- Carries everything in a vibrating toy rabbit; also holds, switches and releases its cell, without added fittings.
- Datum, mm: centre plane x 0, front corners y 0, belly z 0. Table at z −6.5; keep below z 28.
- Motor: can 6 dia. x 10, axis fore-and-aft at z 3.4, front face y −0.5. Two 0.6 leads leave its rear; their insulation ends at y 22.7 below the cell, 23.7 above; bare 0.2 ends touch it when on.
- LR44 cell, 11.25–11.6 x 5.0–5.4, lies flat, centre y 25.1, underside z 0.1; enters from the rear.
- Two leg stems, crushable 6 pile on 0.9 wire, cross at z 3.6. They leave flanks x ±7.5 at y 13.5, 13° forward, and y 19.2, 30° rearward. They mustn't turn.
- Eyes: 10 dia. backs at x ±6.1, y 5.9, z 5.9.
- Shaking: 0.7 N at 180 Hz, 0.2 N on the cell.
- Cell released only by two simultaneous movements.
- Turquoise, with ears and tail.
- 400 yearly; no mould budget, no resin printer.

With no mould budget, and holes from the front, rear and sides, I print it in PA12 powder, which needs no supports and is tough enough for built-in springs. It lies on its flank, so the springs bend along the layers. It is tumbled, then dyed.

The motor bore is 6.4 mm with four ribs reamed to 5.9 mm. Two ribs sit on slit jaws that spring, so print error doesn't decide the grip.

The stem holes narrow from 3.2 to 2 mm to crush the pile. They are bowed to stop the wire turning, and the rear bow also clears the cell pocket.

The pocket is 12.2 mm wide, with 5.8 mm between contacts, so even a 5.4 mm cell is off at rest. A 0.85 mm leaf under the belly turns up behind the cell; hooked over a lip in the tail, it presses the cell onto both wires. A separate 1.4 mm spring on the back, rooted at y 13, runs beside the tail at x 4.6 to 6.5. Its barb hangs through a notch in the pocket's roof down to z 3, at x 2.6 to 5.5 with its front face at y 31.6, which leaves 8.7 mm beside it for a cell of at least 11.25 mm. A tab over the flank lifts it 3 mm to free the cell while the leaf is held down. That strains the spring by 2%, which PA12 bears. A catch under the belly would miss the brief's two movements: it would lie only 0.6 mm from the leaf and go the same way, so one fingertip could press both. The barb's back is square for the same reason: on a ramp, the fingertip that holds the leaf down could also push the barb up. So the tab is lifted to put a cell in, too. Leaf and barb both swing rearward as they open, so each still closes behind a cell that has slid back against the other.

The part in build123d (millimetres):

```python
"""Body."""

import math
from functools import cache
from build123d import *

BODY_W, BODY_L, BODY_H = 15, 32, 7.5
EDGE_R, CHIN_R = 0.7, 0.9
FACE_BULGE = 0.7
BROW_RISE, BROW_R = 0.8, 1.4  # the head is crowned over the motor
BROW_FULL, HEAD_L = 4, 12  # the crown fades into the back between these
TAIL_D, TAIL_Y, TAIL_Z = 8, 27.8, 8.6
EAR_Y, EAR_BLEND = 7.4, 0.8
EAR_ROWS = [  # z, x, width, thickness
    (7, 2.9, 3.9, 3.7), (9, 2.9, 4, 3.7), (11.2, 2.9, 4, 3.6), (13.3, 3.2, 4.1, 3.5), (15.1, 3.8, 4.2, 3.4), (16.8, 4.5, 4.2, 3.3),
    (18.5, 5.4, 4.1, 3.1), (20, 6.2, 3.8, 2.7), (21.2, 7, 3.1, 2.2), (22, 7.5, 2.2, 1.6), (22.4, 7.8, 1.3, 1)]
EAR_TIP = (22.6, 7.9)  # z, x
MOTOR_Y, MOTOR_Z = -0.5, 3.4  # middle of the can's front face
MOUTH_D, MOUTH_DEPTH, MOUTH_R = 8.4, 3.5, 1.2
JAW_H, JAW_GAP, JAW_R = 1, 4.4, 0.5  # the seat opens to the belly between two jaws
SEAT_D = 6.4
RIB_D, RIB_LEAD = 1.2, 1.2  # grip ribs and their lead-in
SEAT_RIBS, SEAT_RESTS = (210, 330), (55, 125)  # a rib on each sprung jaw presses the can up against two long rests
SEAT_FIT, RIB_STOCK = 5.9, 0.2  # the four ribs are drawn as printed, and reamed to this diameter, whatever the print's error
SEAT_RIB_Y, SEAT_RIB_L, SEAT_REST_END = 3.8, 3, 8  # the ribs press midway along the rests, so that the can doesn't rock
JAW_T, JAW_ROOT, JAW_Y = 1.2, 40, 2.2  # a slit frees each jaw up to this angle, from here to the shoulder
SLIT_W = 0.7
LEAD_IN = 0.3
CELL_H = 5.4
POCKET_D, POCKET_Y, POCKET_R = 12.2, 25.1, 0.4
LEDGE_Z, LEDGE_T, LEDGE_X, LEDGE_Y = 0.1, 0.9, 7, 19.5
CELL_LIFT, ROOF_Z = 0.4, 6.4  # at rest the tallest cell lies so far under the roof's contact
WELL_W, WELL_Y, WELL_Z = 9.2, 11, 1.8  # room in the belly for the leaf
LEAF_T, LEAF_Y, LEAF_BAR_L = 0.85, 3.5, 2.5  # it springs from a bar under the head
LEAF_BAR_X, LEAF_FOOT_X = 4, 6.1  # the bar's feet stand clear of the motor's jaws
LEAF_EDGE_X = 1.6  # the straight edge, clear of the barb
LEAF_WIDTHS = [(15, 3.2), (23, 5.6), (28, 5.6), (32, 5)]  # y, width: widest where it is bent most
LEAF_KINK_Y, LEAF_DROP = 25.5, 1.5  # its end slopes down, so that only the contact meets the cell
GATE_Y, GATE_T, GATE_R = 32.5, 0.8, 0.5  # the end turns up behind the cell
HOOK_L, HOOK_H, HOOK_LIFT = 1, 0.9, 1.9  # pressed up so far, the gate leans in and hooks over the lip, which is on
GRIP_L, GRIP_H, GRIP_Z, NAIL_GAP = 2, 1.9, 2.3, 1.2  # a fingernail draws the hook back by this trough
LIP_Y, LIP_Z, NOOK_H, NOOK_Y, NOOK_PLAY = 31.2, 7.4, 1.5, 24.9, 0.5  # a nook in the tail's back takes the hook
CATCH_X, CATCH_W, CATCH_T = 4.6, 1.9, 1.4  # it runs along the back, beside the tail
CATCH_Y, CATCH_FOOT_L, CATCH_GAP = 11.2, 1.8, 0.6  # its foot stands behind the eye
TAB_X, TAB_Y, TAB_L = 9.5, 26, 4  # a fingertip lifts it by this tab, out of reach of the one on the leaf
BARB_X, BARB_W, BARB_Y, BARB_Z, BARB_T = 2.6, 2.9, 31.6, 3, 2  # it leaves the cell too narrow a way out
BARB_RAKE = 0.6  # its face leans toward the cell, so that a push doesn't cam it up
PLUS, MINUS = -1, 1  # the plus lead runs under the cell, the minus lead over it
LEAD_D = 0.6
LEAD_RUN = 0.9
LEAD_END_Y = {PLUS: 22.7, MINUS: 23.7}  # where the insulation ends
BARE_D = 0.2
BARE_L = 2.3
CRANK, CRANK_L = 0.35, 0.7  # its step up onto the saddle
SADDLE_W, SADDLE_RAMP = 2.6, 2.2
TUCK_W, TUCK_L = 0.9, 1.5  # the slot
TUNNEL_W, TUNNEL_H, TUNNEL_Y = 2.4, 1.3, 12.6  # the minus lead's way over the leg holes
EYE_X = 6.1
EYE_Y = 5.9
EYE_Z = 5.9
EYE_SEAT_D = 10.5
LEG_HOLE_D, LEG_Z = 3.2, 3.6
WAIST_D, WAIST_IN = 2, 2.5  # each hole narrows so far in, and crushes the pile
HOLE_Y = {"front": 13.5, "rear": 19.2}
HOLE_SWEEP = {"front": -13, "rear": 30}  # both holes are bowed, so that the wire can't turn in them
CAN_L = 10
SEAT_END = MOTOR_Y + CAN_L
SADDLE_H = LEAD_D / 2 + CRANK - BARE_D / 2
CONTACT_Z = {PLUS: LEDGE_Z, MINUS: LEDGE_Z + CELL_H + CELL_LIFT}
LEAF_Z = CONTACT_Z[PLUS] - BARE_D - SADDLE_H
TUNNEL_TOP = CONTACT_Z[MINUS] + BARE_D + SADDLE_H + 0.05
HOOK_Z = LIP_Z - HOOK_LIFT
ON_BASE = (Align.CENTER, Align.CENTER, Align.MIN)
X, Y, Z = Vector(1, 0, 0), Vector(0, 1, 0), Vector(0, 0, 1)


def sin(degrees):
    return math.sin(math.radians(degrees))


def cos(degrees):
    return math.cos(math.radians(degrees))


def flipped(point):
    return Vector(-point.X, point.Y, point.Z)


def across(path, distance):
    """The plane square to a path, so far along it."""
    share = distance / path.length
    way = path % share
    return Plane(path @ share, x_dir=Z.cross(way).normalized(), z_dir=way)


def hip(pair):
    return Vector(BODY_W / 2, HOLE_Y[pair], LEG_Z)


def hole_path(pair, beyond=0):
    """A cross hole's centre line, from flank to flank and so far beyond."""
    mouth, angle = hip(pair), HOLE_SWEEP[pair]
    radius = mouth.X / sin(angle)
    centre = Vector(0, mouth.Y + radius * cos(angle), mouth.Z)
    angle += math.degrees(beyond / radius)
    end = centre + Vector(sin(angle), -cos(angle)) * radius
    return Edge.make_three_point_arc(flipped(end), centre - Y * radius, end)


def hole_sections(pair, beyond=0):
    """Circles along a cross hole: a funnel at each flank, and the waist between them."""
    path = hole_path(pair, beyond)
    funnel = WAIST_IN + beyond
    stations = [0, *[funnel + (path.length - 2 * funnel) * k / 8 for k in range(9)], path.length]
    sections = []
    for s in stations:
        flare = max(funnel - s, s - path.length + funnel, 0) / WAIST_IN
        with BuildSketch(across(path, s)) as section:
            Circle((WAIST_D + (LEG_HOLE_D - WAIST_D) * flare) / 2)
        sections.append(section.sketch.face())
    return sections


def lead_end(side):
    """Where a lead's insulation ends: z along the lead, x toward the cell."""
    return Plane((0, LEAD_END_Y[side], CONTACT_Z[side] + side * (BARE_D / 2 + CRANK)), x_dir=-Z * side, z_dir=Y)


def crown_section(y):
    """The head's outline across the body at y."""
    fade = min(max((y - BROW_FULL) / (HEAD_L - BROW_FULL), 0), 1)
    rise, half = BROW_RISE * cos(90 * fade) ** 2, BODY_W / 2 + 1
    with BuildSketch(Plane.XZ.offset(-y)) as section:
        with BuildLine():
            add(Edge.make_spline([(half * k / 4, BODY_H + rise * cos(90 * k / 4) ** 2) for k in range(-4, 5)], parameters=list(range(9))))
            Polyline((half, BODY_H), (half, -1), (-half, -1), (-half, BODY_H))
        make_face()
    return section.sketch


def mouth_section(diameter, y):
    """The motor seat's mouth at y: round, with a flat floor on the jaws."""
    half = math.sqrt((diameter / 2) ** 2 - (MOTOR_Z - JAW_H) ** 2)
    with BuildSketch(Plane.XZ.offset(-y)) as section:
        with BuildLine():
            ThreePointArc((half, JAW_H), (0, MOTOR_Z + diameter / 2), (-half, JAW_H))
            Line((-half, JAW_H), (half, JAW_H))
        make_face()
        fillet(section.vertices(), MOUTH_R)
    return section.sketch


@cache
def ear():
    """The left ear: ellipses square to its curved centre line, lofted to a blunt tip."""
    line = [row[:2] for row in EAR_ROWS] + [EAR_TIP]
    sections = []
    for k, (z, x, width, thickness) in enumerate(EAR_ROWS):
        (z0, x0), (z1, x1) = line[max(k - 1, 0)], line[k + 1]
        with BuildSketch(Plane((x, EAR_Y, z), x_dir=Y, z_dir=(x1 - x0, 0, z1 - z0))) as section:
            Ellipse(thickness / 2, width / 2)
        sections.append(section.sketch.face())
    with BuildPart() as part:
        loft([*sections, Vertex(EAR_TIP[1], EAR_Y, EAR_TIP[0])])
    return part.part


def rib(length):
    """A grip rib along z, with a tapered lead-in at z = 0."""
    with BuildPart() as part:
        with BuildSketch(Plane.XZ):
            Polygon((0, 0), (RIB_D / 8, 0), (RIB_D / 2, RIB_LEAD), (RIB_D / 2, length), (0, length), align=None)
        revolve(axis=Axis.Z)
    return part.part


def pocket():
    """The cell's room: round in front, and open to the rear with a lead-in."""
    height = ROOF_Z - LEDGE_Z
    with BuildPart() as room:
        with BuildSketch(Plane((0, POCKET_Y + BODY_L / 2, LEDGE_Z))):
            SlotCenterToCenter(BODY_L, POCKET_D, rotation=90)
        extrude(amount=height)
        fillet(room.edges().filter_by(Axis.Z, reverse=True), POCKET_R)
        with BuildSketch(Plane((0, BODY_L + LEAD_IN, LEDGE_Z + height / 2), x_dir=X, z_dir=-Y)):
            RectangleRounded(POCKET_D + 4 * LEAD_IN, height + 4 * LEAD_IN, POCKET_R + 2 * LEAD_IN)
        extrude(amount=3 * LEAD_IN, taper=45)
    return room.part


def leaf():
    """The bar on its feet, the leaf, and the gate with its hook and grip."""
    under, end_z, back = LEAF_Z - LEAF_T, LEAF_Z - LEAF_DROP, GATE_Y + GATE_T
    nose, head, grip = GATE_Y - HOOK_L, HOOK_Z + HOOK_H, back + GRIP_L
    end_x = LEAF_EDGE_X - LEAF_WIDTHS[-1][1]
    with BuildPart() as part:
        with BuildSketch(Plane.YZ) as side:
            Polygon((LEAF_Y, under), (LEAF_KINK_Y, under), (back, end_z - LEAF_T - LEAF_DROP / 8), (back, GRIP_Z - GATE_T), (grip, GRIP_Z + GATE_T / 2),
                    (grip, GRIP_Z + GRIP_H), (back + NAIL_GAP, GRIP_Z + GRIP_H), (back + NAIL_GAP, GRIP_Z + GATE_T), (back, GRIP_Z + GATE_T),
                    (back, head), (GATE_Y - LEAD_IN, head), (nose, HOOK_Z + LEAD_IN / 2), (nose, HOOK_Z), (GATE_Y, HOOK_Z),
                    (GATE_Y, end_z), (LEAF_KINK_Y, LEAF_Z), (LEAF_Y, LEAF_Z), align=None)
            fillet(side.vertices().sort_by(Axis.Y)[1], GATE_R)
            fillet(side.vertices().sort_by(Axis.Y)[0], GATE_R + GATE_T)
        extrude(amount=BODY_W, both=True)
        with BuildSketch():
            Polygon((LEAF_EDGE_X, 0), (LEAF_EDGE_X, grip + 1), (end_x, grip + 1), *[(LEAF_EDGE_X - width, y) for y, width in reversed(LEAF_WIDTHS)],
                    (LEAF_EDGE_X - LEAF_WIDTHS[0][1], 0), align=None)
        extrude(amount=BODY_H, both=True, mode=Mode.INTERSECT)
        with BuildSketch(Plane.XZ.offset(-nose)):
            Polygon((-LEAF_EDGE_X, head), (-BODY_W, head), (-BODY_W, LEDGE_Z), (end_x, LEDGE_Z), (-LEAF_EDGE_X, GRIP_Z + GRIP_H), align=None)
        extrude(amount=-BODY_L, mode=Mode.SUBTRACT)
        with BuildSketch(Plane.XZ.offset(-LEAF_Y)):
            Trapezoid(2 * LEAF_FOOT_X, -under, 45, align=(Align.CENTER, Align.MIN), rotation=180)
            Rectangle(2 * LEAF_BAR_X, -2 * LEAF_Z, mode=Mode.SUBTRACT)
        extrude(amount=-LEAF_BAR_L)
        fillet([edge for edge in part.edges().filter_by(Axis.Z) if abs(edge.center().Y - LEAF_Y - LEAF_BAR_L) < 0.01 and abs(edge.center().X) < LEAF_BAR_X - 1], LEAF_T)
    return part.part


def catch():
    """A straight spring on a foot on the back, with a tab over the flank. The barb's back is square, so that a finger on the leaf can't push it up."""
    under, root, face = BODY_H + CATCH_GAP, CATCH_Y + CATCH_FOOT_L, BARB_Y + BARB_RAKE
    top, back = under + CATCH_T, face + BARB_T
    with BuildPart() as part:
        with BuildSketch(Plane.YZ.offset(CATCH_X)) as side:
            Polygon((CATCH_Y, BODY_H - CATCH_GAP), (root, BODY_H - CATCH_GAP), (root, under), (back, under), (back, top), (CATCH_Y, top), align=None)
            fillet(side.vertices().group_by(Axis.X)[1].sort_by(Axis.Y)[-1], EDGE_R)
        extrude(amount=CATCH_W)
        with BuildSketch(Plane.YZ.offset(BARB_X)):
            Polygon((BARB_Y, BARB_Z), (back, BARB_Z), (back, top), (face, top), (face, under), align=None)
        extrude(amount=BARB_W)
        with Locations((CATCH_X, TAB_Y, under)):
            Box(TAB_X - CATCH_X, TAB_L, CATCH_T, align=(Align.MIN, Align.MIN, Align.MIN))
    return part.part


def saddle(beyond):
    """The ridge under a bare end. It runs so far beyond the wire's turn, and then down a ramp."""
    base, sunk, end = -LEAD_D / 2, -LEAD_D / 2 - LEAF_T / 2, BARE_L - BARE_D + beyond
    with BuildPart() as part:
        with BuildSketch(Plane.XZ):
            Polygon((sunk, 0), (base, 0), (base + SADDLE_H, CRANK_L), (base + SADDLE_H, end), (sunk, end + SADDLE_RAMP), align=None)
        extrude(amount=SADDLE_W / 2, both=True)
    return part.part


@cache
def make_body():
    """One printed piece with ears, tail, leaf and catch. All that it holds is pushed, threaded or stuck in by hand."""
    half = BODY_W / 2
    with BuildPart() as body:
        # slab with a bowed face and a crowned head
        loft([crown_section(y) for y in range(-1, HEAD_L + 1)])
        extrude(crown_section(HEAD_L), amount=BODY_L, dir=Y)
        with BuildSketch():
            with BuildLine():
                ThreePointArc((-half, 0), (0, -FACE_BULGE), (half, 0))
                Polyline((half, 0), (half, BODY_L), (-half, BODY_L), (-half, 0))
            make_face()
        extrude(amount=2 * BODY_H, mode=Mode.INTERSECT)
        fillet(body.faces().sort_by(Axis.Y)[0].edges().sort_by(Axis.Z)[-1], BROW_R)
        fillet(body.faces().sort_by(Axis.Z)[0].edges().sort_by(Axis.Y)[0], CHIN_R)
        fillet([edge for edge in body.edges() if abs(edge.center().X) > half - EDGE_R or edge.center().Y > BODY_L - EDGE_R], EDGE_R)

        # ears and tail
        add([ear(), ear().mirror(Plane.YZ)])
        fillet(body.edges(Select.NEW), EAR_BLEND)
        with Locations((0, TAIL_Y, TAIL_Z)):
            Sphere(TAIL_D / 2)

        # eye seats
        with BuildSketch(Plane.YZ.offset(EYE_X), Plane.YZ.offset(-EYE_X - half)):
            with Locations((EYE_Y, EYE_Z)):
                Circle(EYE_SEAT_D / 2)
        extrude(amount=half, mode=Mode.SUBTRACT)

        # motor seat: a funnel mouth, a bore with a shoulder, and the slot between the jaws
        seat = Plane((0, -FACE_BULGE, MOTOR_Z), x_dir=X, z_dir=Y)
        loft([mouth_section(MOUTH_D, -FACE_BULGE), mouth_section(SEAT_D - LEAD_IN, MOUTH_DEPTH)], mode=Mode.SUBTRACT)
        with Locations(seat):
            Cylinder(SEAT_D / 2, SEAT_END + FACE_BULGE, align=ON_BASE, mode=Mode.SUBTRACT)
        for angles, y, length in ((SEAT_RIBS, SEAT_RIB_Y, SEAT_RIB_L), (SEAT_RESTS, JAW_Y, SEAT_REST_END - JAW_Y)):
            places = [Vector(cos(a), sin(a)) * (SEAT_FIT / 2 - RIB_STOCK + RIB_D / 2) for a in angles]
            with Locations([Plane((place.X, y, MOTOR_Z + place.Y), x_dir=X, z_dir=Y) for place in places]):
                add(rib(length))
        with BuildSketch(Plane.YZ):
            Polygon((-1, -1), (TUNNEL_Y, -1), (TUNNEL_Y, WELL_Z), (TUNNEL_Y - LEAD_RUN, MOTOR_Z), (TUNNEL_Y, TUNNEL_TOP - TUNNEL_H), (TUNNEL_Y, TUNNEL_TOP),
                    (SEAT_END, TUNNEL_TOP), (SEAT_END, MOTOR_Z), (-1, MOTOR_Z), align=None)
        extrude(amount=JAW_GAP / 2, both=True, mode=Mode.SUBTRACT)
        fillet([edge for edge in body.edges() if abs(abs(edge.center().X) - JAW_GAP / 2) < 0.01 and edge.center().Z < 0.01], JAW_R)

        # a curved slit behind each jaw and a cut across its rear end let it spring
        slit_r = SEAT_D / 2 + JAW_T + SLIT_W / 2
        with BuildSketch(Plane.XZ.offset(-SEAT_END)):
            with BuildLine(mode=Mode.PRIVATE) as slit:
                CenterArc((0, MOTOR_Z), slit_r, 180 - JAW_ROOT, 180 + 2 * JAW_ROOT)
            SlotArc(slit.edge(), SLIT_W)
        extrude(amount=SEAT_END - JAW_Y, mode=Mode.SUBTRACT)
        with BuildSketch(Plane.XZ.offset(-SEAT_END)):
            with Locations((0, MOTOR_Z)):
                Circle(slit_r)
            Rectangle(BODY_W, 2 * (MOTOR_Z + SEAT_D / 2 * sin(JAW_ROOT)), mode=Mode.INTERSECT)
        extrude(amount=SLIT_W, mode=Mode.SUBTRACT)

        # cross holes for the pipe cleaners
        for pair in HOLE_Y:
            loft(hole_sections(pair, beyond=2), ruled=True, mode=Mode.SUBTRACT)

        # cell pocket over two ledges, and the well between them
        with BuildSketch(Plane.XZ.offset(-LEDGE_Y)):
            with Locations((0, LEDGE_Z)):
                Trapezoid(2 * LEDGE_X, LEDGE_T, 45, align=(Align.CENTER, Align.MIN), rotation=180)
                Rectangle(2 * LEDGE_X, EDGE_R, align=(Align.CENTER, Align.MIN))
        extrude(amount=LEDGE_Y - BODY_L)
        add(pocket(), mode=Mode.SUBTRACT)
        with Locations((0, WELL_Y, 0)):
            Box(WELL_W, BODY_L, 2 * WELL_Z, align=(Align.CENTER, Align.MIN, Align.CENTER), mode=Mode.SUBTRACT)

        # the minus lead's tunnel, which goes on as a groove in the pocket's roof
        with BuildSketch(Plane.XZ.offset(-TUNNEL_Y)):
            with Locations((0, TUNNEL_TOP - TUNNEL_H / 2)):
                SlotOverall(TUNNEL_W, TUNNEL_H)
        extrude(amount=TUNNEL_Y - LEAD_END_Y[MINUS] - CRANK_L, mode=Mode.SUBTRACT)

        # the nook in the tail, and the notch under it that leaves the lip and lets the barb through
        wide = LEAF_EDGE_X + NOOK_PLAY
        with BuildSketch(Plane.XY.offset(LIP_Z)):
            Polygon((TUCK_L / 2, NOOK_Y), (wide, LIP_Y - 2 * HOOK_L), (wide, BODY_L), (-wide, BODY_L), (-wide, LIP_Y - 2 * HOOK_L), (-TUCK_L / 2, NOOK_Y), align=None)
        extrude(amount=NOOK_H, mode=Mode.SUBTRACT)
        with Locations((-wide, LIP_Y, LIP_Z)):
            Box(wide + BARB_X + BARB_W + NOOK_PLAY, BODY_L, 2 * NOOK_H, align=(Align.MIN, Align.MIN, Align.CENTER), mode=Mode.SUBTRACT)

        # leaf and catch; a saddle and a slot for each bare end, on the leaf and under the roof
        add([leaf(), catch()])
        for side, beyond in ((PLUS, BARE_D), (MINUS, TUCK_L + LEAD_IN)):
            with Locations(lead_end(side)):
                add(saddle(beyond))
            with BuildSketch(Plane(lead_end(side).origin + Y * (BARE_L - BARE_D + TUCK_L / 2))):
                SlotOverall(TUCK_L, TUCK_W, rotation=90)
            extrude(amount=LEAF_T + LEAD_D, both=True, mode=Mode.SUBTRACT)
    return body.part


result = make_body()
```
